Two frames cross the fuel tank of a target drone and join its wings; one drawing should serve both. Positions are across/up from the fuselage axis.
- It is bonded into skins of 238 mm inner radius, round 8 mm thick longerons that cover 10 degrees at each side.
- Wing tongues: 16 mm shoulder screws at ±22, ±58, ±130 and ±166, height -125. In the front frame their shoulders end 1 mm short of its front face. At 9 g each wing lifts 16 kN, acting 700 mm out; an outer screw carries 58 kN.
- Lifting fitting: M10 screws at ±12/200, pulling up to 15 kN. Two bars 15 mm thick and 34 high pass at ±32.5/215.
- Engine links: M8 screws at heights -165 and -195, at 0 on the front frame and ±60 on the rear.
- Two 24 mm tubes pass at ±110/-180, and two of 14 mm pass the front frame at ±93/-58.
- Belly skin: four M5 screws into the frame's edge, 10 and 50 degrees below the horizontal on each side.
- A bonding lead's terminal is held to the front frame by an M5 screw at -60/150.
- Fuel and air must flow past, and hands and hoses reach through.
- 80 a year.

The wings' bending crosses the fuselage low down, so I leave a deep beam there and open the middle. The frame is 12 mm 7075-T6 plate, cut by water jet, since a laser's heat leaves fine cracks in the edges of this alloy; the bolt holes are then drilled, reamed and tapped in a jig.

The window is 260 x 180 mm, with 25 mm corners. Below it the beam is 159 mm deep. 16 kN x 0.7 m is 11.2 kN m, which gives at most about 315 MPa, at a drain hole, against a yield of 503. The outer screw's shoulder bears on 16 x 11 mm at 330 MPa.

The bottom is cut off at -229, so fuel runs under the frame. Four 24 mm holes pass fuel, air and the vent hose. Notches at the top clear the two bars by 0.2 mm a side. All three pairs of engine holes are in every frame, so front and rear are the same piece.

CAD program (build123d, mm):

```python
"""Wing frame. Carries the wings' tongues on its lower beam and a lifting fitting on its upper one; its front face is at x = 0."""

import math
from functools import cache
from typing import NamedTuple
from build123d import *

RADIUS, WALL = 240, 2
FIT = 0.1
BODY = [  # station, bottom, top, half width, height of the widest line, fullness of the upper half
    (110, -58, -24, 17, -41, 2), (310, -101, 37, 69, -32, 2), (683, -165, 131, 148, -17, 2),
    (1060, -204, 187, 196, 0, 2), (1500, -228, 223, 225, 0, 2), (2100, -RADIUS, RADIUS, RADIUS, 0, 2),
    (4585, -RADIUS, RADIUS, RADIUS, 0, 2), (4820, -226, 228, 227, 0, 2.65), (5050, -205, 215, 210, 0, 2.75),
    (5280, -175, 201, 188, 0, 2.7), (5550, -132, 173, 152, 0, 2.3), (5750, -75, 139, 107, 20, 2), (6020, 14, 76, 31, 45, 2),
]
RIM = 8
INSIDE = RADIUS - WALL - FIT
WING_FRAMES, PLATE = (2883, 3419), 12  # front faces
STRIP_T, STRIP_ARC = 8, 10  # the extruded longeron: thickness, degrees of skin that it covers
LOOM_HOLES = [(-110, -180), (110, -180), (30, -200)]
LOOM_D = 24
LIMBER_Z = -229
FLOW_HOLES = [(30, -200), (-30, -200), (-84, 188)]
VENT_HOLE = (84, 188)
FRAME_WINDOW = (260, -70, 110)
LIFT_W = 50
LIFT_BOLTS = [(-12, 200), (12, 200)]
TIE_T = 15
TIE_H = 34
TIE_Z = 215
CONDUIT_PLAY = 0.2


class Panel(NamedTuple):
    """A lifting surface in its own frame: x aft, y along the span from the centre line, z through its thickness."""
    lead: tuple  # leading edge: station on the centre line, and its run aft for each mm of span
    trail: tuple
    thick: float  # of the hollow, as a share of its chord
    wall: float
    land: float  # width of the bond at the trailing edge
    hinge: tuple  # station on the centre line, sweep
    flap: tuple  # control surface: span at its root, length along the hinge, rake of its root edge
    nose: float  # how far the centre of its round nose lies ahead of the hinge
    reach: float  # of its torque shaft, from that root to the lever
    link: float  # from that shaft to the servo's
    pins: int
    rear: float  # thickness of the spar that carries its hinges
    places: tuple  # the right or only one first


class Spar(NamedTuple):
    """A plate spar whose root is bent, or has a fitting, to lie on a frame."""
    face: float  # station of the frame's rear face
    t: float
    span: tuple  # inner end, bend, where it leaves the fuselage, outer end
    sweep: float
    root: float  # height of its tongue
    bolts: tuple  # spans


WING_Z = -125
FLIP = Rot(180, 0, 0)
WING = Panel((2454, 0.84), (3582, 0.38), 0.091, 1.5, 6, (3369.5, 25), (822, 620, 25), 18, 190, 140, 2, 12, (Pos(0, 0, WING_Z), Pos(0, 0, WING_Z) * FLIP))
WING_TIP = 1454
HINGE_OFF = 50
TIP_RIB_T = 20
WING_BOLT = 16
WING_BOLT_Y = (22, 58, 130, 166)


def rear_spar(panel, face, inner, leaves, outer, root, bolts):
    """The spar that carries the hinges, parallel to their line."""
    station, sweep = panel.hinge
    a = math.radians(sweep)
    bend = (face + panel.rear - station + HINGE_OFF / math.cos(a)) / math.tan(a) if sweep else leaves
    return Spar(face, panel.rear, (inner, bend, leaves, outer), sweep, root, bolts)


WING_SPARS = (Spar(WING_FRAMES[0] + PLATE, 20, (4, 290, 290, WING_TIP - TIP_RIB_T), 39, 76, WING_BOLT_Y),
              rear_spar(WING, WING_FRAMES[1] + PLATE, 4, 300, WING_TIP - TIP_RIB_T, 32, WING_BOLT_Y))
HANGER_Y = 60
HANGER_Z = (-165, -195)
PITCH = {3: 0.5, 4: 0.7, 5: 0.8, 6: 1, 8: 1.25, 10: 1.5, 12: 1.75, 16: 2}
CLEAR = {3: 3.4, 4: 4.5, 5: 5.5, 6: 6.6, 8: 9, 10: 11, 12: 13, 16: 17.5}


def sin(degrees):
    return math.sin(math.radians(degrees))


def cos(degrees):
    return math.cos(math.radians(degrees))


def tan(degrees):
    return math.tan(math.radians(degrees))


def seat(point, outward):
    """The place of a screw's head, with its shank pointing away from outward."""
    return Plane(point, z_dir=outward).location


def across(x):
    """A sketch plane across the fuselage: its x is y, its y is z."""
    return Plane.YZ.offset(x)


def blend(rows, x):
    """The row at x, on a smooth curve through the rows that never overshoots them."""
    if not rows[0][0] < x < rows[-1][0]:
        a, b = rows[:2] if x <= rows[0][0] else rows[-2:]
        return [u + (v - u) * (x - a[0]) / (b[0] - a[0]) for u, v in zip(a[1:], b[1:])]
    k = max(i for i, row in enumerate(rows) if row[0] <= x)
    h = rows[k + 1][0] - rows[k][0]
    t, out = (x - rows[k][0]) / h, []
    for i in range(1, len(rows[0])):
        rates = [(rows[j + 1][i] - rows[j][i]) / (rows[j + 1][0] - rows[j][0]) for j in (max(k - 1, 0), k, min(k + 1, len(rows) - 2))]
        p, q = (2 * a * b / (a + b) if a * b > 0 else 0 for a, b in zip(rates, rates[1:]))
        out.append((1 + 2 * t) * (1 - t) ** 2 * rows[k][i] + t * (1 - t) ** 2 * h * p + t * t * (3 - 2 * t) * rows[k + 1][i] + t * t * (t - 1) * h * q)
    return out


def turned(profile, axis=Axis.Z):
    """A round body from (radius, distance along the axis) pairs."""
    with BuildPart() as body:
        with BuildSketch(Plane(axis.position, x_dir=(r := Plane(axis.position, z_dir=axis.direction).x_dir), z_dir=r.cross(axis.direction))):
            Polygon(*profile, align=None)
        revolve(axis=axis)
    return body.part


@cache
def blind(d, depth, pilot=0):
    """The room of a blind hole below z = 0, with the drill's point; pilot: the tap drill, which goes three pitches further."""
    r, end = (pilot or d) / 2, depth + (3 * PITCH[d] if pilot else 0)
    step = [(d / 2, -depth)] + ([(r, -depth), (r, -end)] if pilot else [])
    return turned([(0, 1), (d / 2, 1), *step, (0, -end - r / tan(59))])


def tapped(d, depth):
    return blind(d, depth, round(d - PITCH[d] + 0.01, 1))


def outline(x, angle):
    bottom, top, half, mid, n = blend(BODY, x)
    high, n = (top - mid, n) if sin(angle) > 0 else (mid - bottom, 2)
    r = (abs(cos(angle) / half) ** n + abs(sin(angle) / high) ** n) ** (-1 / n)
    return Vector(x, r * cos(angle), mid + r * sin(angle))


def slopes(x, angle):
    return outline(x + 0.5, angle) - outline(x - 0.5, angle), outline(x, angle + 0.01) - outline(x, angle - 0.01)


def on_skin(x, angle, depth=0):
    along, around = slopes(x, angle)
    return Plane(outline(x, angle), x_dir=along, z_dir=around.cross(along)).offset(-depth).location


FORE = (-1, 0, 0)
UP = (0, 0, 1)


def screw_ring(x, angles):
    return [on_skin(x, a) for a in angles]


def on_face(x, points, outward):
    return [seat((x, y, z), outward) for y, z in points]


def deeper(places, depth):
    return [p * Pos(0, 0, -depth) for p in places]


BELLY_ANGLES = (190, 230, 310, 350)
LIFT_SPAN = WING_FRAMES[1] + PLATE - WING_FRAMES[0]
TIES = [Pos(WING_FRAMES[0] + LIFT_SPAN / 2, s * (LIFT_W + TIE_T) / 2, TIE_Z) for s in (1, -1)]
TANK_EARTH = Plane((WING_FRAMES[0], -60, 150), x_dir=UP, z_dir=FORE).location  # a bonding lead's terminal, on bare metal
WING_FRAME_BOLTS = [(s * y, WING_Z) for s in (1, -1) for y in WING_SPARS[0].bolts]
HANGER_BOLTS = [(y, z) for y in (-HANGER_Y, 0, HANGER_Y) for z in HANGER_Z]
WING_FRAME_SEATS = [Pos(-WING_FRAMES[0], 0, 0) * p for p in deeper(screw_ring(WING_FRAMES[0] + PLATE / 2, BELLY_ANGLES), WALL)]


def notched_disc():
    """Fills the centre fuselage, round the longerons."""
    with BuildSketch() as disc:
        Circle(INSIDE)
        with Locations((RADIUS, 0), (-RADIUS, 0)):
            Rectangle(2 * (RADIUS - (INSIDE - STRIP_T) * cos(STRIP_ARC / 2)), 2 * INSIDE * sin(STRIP_ARC / 2) + 0.2, mode=Mode.SUBTRACT)
    return disc.sketch


WING_FRAME_EARTH = Pos(-WING_FRAMES[0], 0, 0) * TANK_EARTH

with BuildPart() as frame:
    with BuildSketch(across(0)):
        add(notched_disc())
        with Locations(*((tie.position.Y, TIE_Z - TIE_H / 2 - 0.2) for tie in TIES)):  # notches for the lifting ties
            Rectangle(TIE_T + 0.4, RADIUS, align=(Align.CENTER, Align.MIN), mode=Mode.SUBTRACT)
        with Locations((0, sum(FRAME_WINDOW[1:]) / 2)):
            RectangleRounded(FRAME_WINDOW[0], FRAME_WINDOW[2] - FRAME_WINDOW[1], 25, mode=Mode.SUBTRACT)
        with Locations(*FLOW_HOLES, VENT_HOLE):
            Circle(LOOM_D / 2, mode=Mode.SUBTRACT)
        with Locations(*LOOM_HOLES[:2]):
            Circle(LOOM_D / 2 + CONDUIT_PLAY, mode=Mode.SUBTRACT)
        with Locations((0, LIMBER_Z)):
            Rectangle(RADIUS, 2 * RIM, align=(Align.CENTER, Align.MAX), mode=Mode.SUBTRACT)
    extrude(amount=PLATE)
    with Locations(*on_face(0, WING_FRAME_BOLTS, FORE)):
        Hole(WING_BOLT / 2, 2 * PLATE)
    with Locations(*on_face(0, LIFT_BOLTS, FORE)):
        Hole(CLEAR[10] / 2, 2 * PLATE)
    with Locations(*on_face(0, HANGER_BOLTS, FORE)):
        Hole(8 / 2, 2 * PLATE)
    with Locations(WING_FRAME_EARTH):
        Hole(5 / 2, 2 * PLATE)
    with Locations(*WING_FRAME_SEATS):
        add(tapped(5, 10), mode=Mode.SUBTRACT)

result = frame.part
```
